A small toothed belt drives the rollers of a pool robot. Its pinion has a flange on the inner side only, and we need the part that keeps the belt from running off the outer side.

Datum: the pinion's outer face and axis. The belt's back runs 12.9 mm from the axis. A second, wider belt crosses above: its tooth tips pass 13 mm over the axis, and its inner edge can come as close as 0.9 mm to the pinion's face, counting the rollers' end play of 0.6 mm. An M4 screw with an 8 mm head goes through into the shaft and clamps everything together.

The part turns at 57 rpm both ways in chlorinated water, with only light side pressure from the belt. It must come off for belt changes. 20,000 a year.

To hold the belt, the rim has to stand above the belt's back at 12.9 mm. A disc 29 mm across does so by 1.6 mm. That takes it past the tooth tips of the second belt, at 13 mm, so it must stay inboard of that belt. A rim 1.5 mm thick would reach 0.6 mm into the other belt's travel, where the teeth would rub on it; the rim is therefore 0.7 mm thick, which leaves 0.2 mm. A disc of 0.7 mm all over would be too limp for so small a gap: the belt it guides pushes it outward, away from the pinion's face, and only the screw's head holds it back. So the middle, 22 mm across, is 1.5 mm thick, which makes it about ten times as stiff there, and it passes 2 mm under the other belt's teeth.

A plain 4.5 mm hole centres it on the M4 screw, whose 8 mm head clamps it to the pinion. It needs no key, as it carries no torque.

Acetal slides easily against the belt's edge and takes up little water. Chlorine slowly attacks its surface; at the low dose and temperature of a pool this lightly loaded disc can bear that, and it can be looked at whenever the belt is changed. The disc is injection-moulded and gated on the outer face of its middle, beside the screw's head; a gate at the thin rim would freeze before the middle is packed. Being separate, it lets the belt come off the pinion sideways once the wider belt and the screw are out.

The model, in OpenSCAD:

```openscad
// Pinion cap. Z is the pinion's axis and points outward; the pinion's outer face lies at Z = 166.5.

$fn = 96;

FINE_DRAFT = 0.6;
LARGE_CLEAR = 4.5;
FINE_X = [156, 166.5];
COARSE_X = [168, 181.5];
PINION_FLANGE_D = 29;
CAP_RIM_T = 0.7;  // stays inboard of the wider belt
CAP_MIDDLE_D = 22;  // passes under the wider belt's teeth
eps = 0.01;

// A round boss, d across at z0, narrowing toward z1 by the draft.
module post(d, z0, z1, draft = FINE_DRAFT) {
    h = z1 - z0;
    translate([0, 0, z0])
        cylinder(h = h, r1 = d / 2, r2 = d / 2 - h * tan(draft));
}

module cap() {
    rim_z = FINE_X[1] + CAP_RIM_T;

    difference() {
        union() {
            post(PINION_FLANGE_D, FINE_X[1], rim_z, draft = 0);
            post(CAP_MIDDLE_D, rim_z, COARSE_X[0]);  // stiffens the disc against the belt's push
        }
        post(LARGE_CLEAR, FINE_X[1] - eps, COARSE_X[0] + eps, draft = 0);
    }
}

cap();
```
